This shaft drives two of the four wheels of a gantry carriage, one on each rail, from a single reducer.

- Datum: the middle of the shaft, midway between the rails.
- Wheels: treads centred at 450 mm to either side. One wheel is plain and 36 mm wide, the other flanged and 48 mm wide. Both hubs reach inward to 404 mm. Bore 35 mm, with a 10 mm wide keyway.
- Bearings: two self-aligning units, bore 35 mm, centred at 348 mm to either side. Grub screws hold them.
- Reducer: hollow shaft, bore 35 mm with a 10 mm wide keyway, centred 210 mm to one side, between the bearings.
- Loads: up to 3.5 kN on each wheel when the hoist brakes; 82 N m from the reducer, which one wheel may have to take alone. Both directions.
- Everything slides on from the ends.

Every neighbour has a 35 mm bore, so the shaft is one plain diameter without shoulders. Ground C45 bar gives this surface ready made. It is cut to 936 mm, flush with the plain wheel's outer face; the flanged wheel stands 6 mm proud. The ends are chamfered 1 mm. The diameter is 0.04 mm under size, so the parts slide on.

The bending grows from each wheel's centre to its bearing, 102 mm inboard: 3500 N × 102 mm = 357 N m. With both wheels loaded it stays at that from one bearing to the other, so the reducer's keyseat takes it too, and is the weakest place. On a full 35 mm section that is 85 MPa. The drive torque adds 10 MPa of shear. A keyseat with its key makes the bending count about 2.5 times: 85 MPa × 2.5 = 213 MPa, against some 260 MPa for a C45 bar of this size in constant reversal. C45 carries this, with about a fifth in hand.

Three closed keyseats, 10 mm wide, 5 mm deep and 50 mm long, are milled in one line, so the bar is set up once. Two lie under the wheel hubs and one under the reducer. They end well short of the bearings, so the section there is whole. Closed ends keep each key from creeping along the shaft.

CAD program (build123d, mm):

```python
"""Drive axle, along z from the plain wheel's end; the brief's datum, the middle, lies at z = 468. The keyseats face +x."""

from build123d import *

KEY = {14: (5, 5, 3), 19: (6, 6, 3.5), 25: (8, 7, 4), 28: (8, 7, 4), 35: (10, 8, 5), 40: (12, 8, 5)}  # DIN 6885 by shaft: width, height, seat depth
SHAFT_PLAY = 0.04  # comes off the shaft in a slip fit
PLATE_T = 8
BEAM_Y = 450
PAD_T = 12
REDUCERS = {  # motor frame, bore, case radius and width, input's offset and flange distance, wheel radius, place and reach of the torque arm's eye
    "travel": dict(frame=80, bore=35, R=72, W=100, offset=-63, reach=115, wheel=46, eye=(55, 140), foot=99, ratio=20),
    "hoist": dict(frame=100, bore=40, R=105, W=150, offset=0, reach=175, wheel=85, eye=(-170, 120), foot=118, ratio=25),
    "lift": dict(frame=71, bore=25, R=60, W=84, offset=50, reach=95, wheel=36, eye=None, foot=87, ratio=50)}
UCFL_BORE = 35  # shaft diameter
CHEEK_Y = 313  # from the shaft's middle to the inner face of the plates bolted inside the carriage's sides
SIDE_Y = CHEEK_Y + PLATE_T
WHEEL_W = 36
AXLE_D = UCFL_BORE
AXLE_HALF = BEAM_Y + WHEEL_W / 2
TRAVEL_DRIVE_Y = REDUCERS["travel"]["foot"] + PAD_T - SIDE_Y
WHEEL_SEATS = [(32, 50), (2 * AXLE_HALF - 32, 50)]
DRIVE_SEATS = [*WHEEL_SEATS, (AXLE_HALF + TRAVEL_DRIVE_Y, 50)]


def outline(points, radius=0, plane=Plane.XY):
    """The sketch of a polygon, with its corners rounded."""
    turning = sum(p[0] * q[1] - q[0] * p[1] for p, q in zip(points, [*points[1:], points[0]]))
    with BuildSketch(plane) as sketch:
        Polygon(*(points if turning > 0 else points[::-1]), align=None)
        if radius:
            fillet(sketch.vertices(), radius)
    return sketch.sketch


def half_section(outside, inside=(), edge=0.5):
    """The (r, z) outline of a turned piece. outside, inside: (diameter, z at which it ends) from z = 0 up; both ends get a lead-in."""
    def steps(rows, lead):
        points = [(d / 2, z) for (d, end), start in zip(rows, [0, *[z for _, z in rows]]) for z in (start, end)]
        (r0, _), (r1, top) = points[0], points[-1]
        return [(r0 + lead, 0), (r0, edge), *points[1:-1], (r1, top - edge), (r1 + lead, top)]
    return steps(outside, -edge), steps(inside, edge) if inside else [(0, 0), (0, outside[-1][1])]


def turned(outside, inside=(), edge=0.5):
    """The sketch that is revolved for a turned piece."""
    outer, inner = half_section(outside, inside, edge)
    return outline(outer + inner[::-1], plane=Plane.XZ)


d = AXLE_D
length = 2 * AXLE_HALF
seats = DRIVE_SEATS

with BuildPart() as shaft:
    revolve(turned([(d - SHAFT_PLAY, length)], edge=1), Axis.Z)
    with BuildSketch(Plane.YZ.offset(d / 2 - KEY[d][2])):
        for middle, long in seats:
            with Locations((0, middle)):
                SlotOverall(long, KEY[d][0], rotation=90)
    extrude(amount=KEY[d][2], mode=Mode.SUBTRACT)

result = shaft.part
```
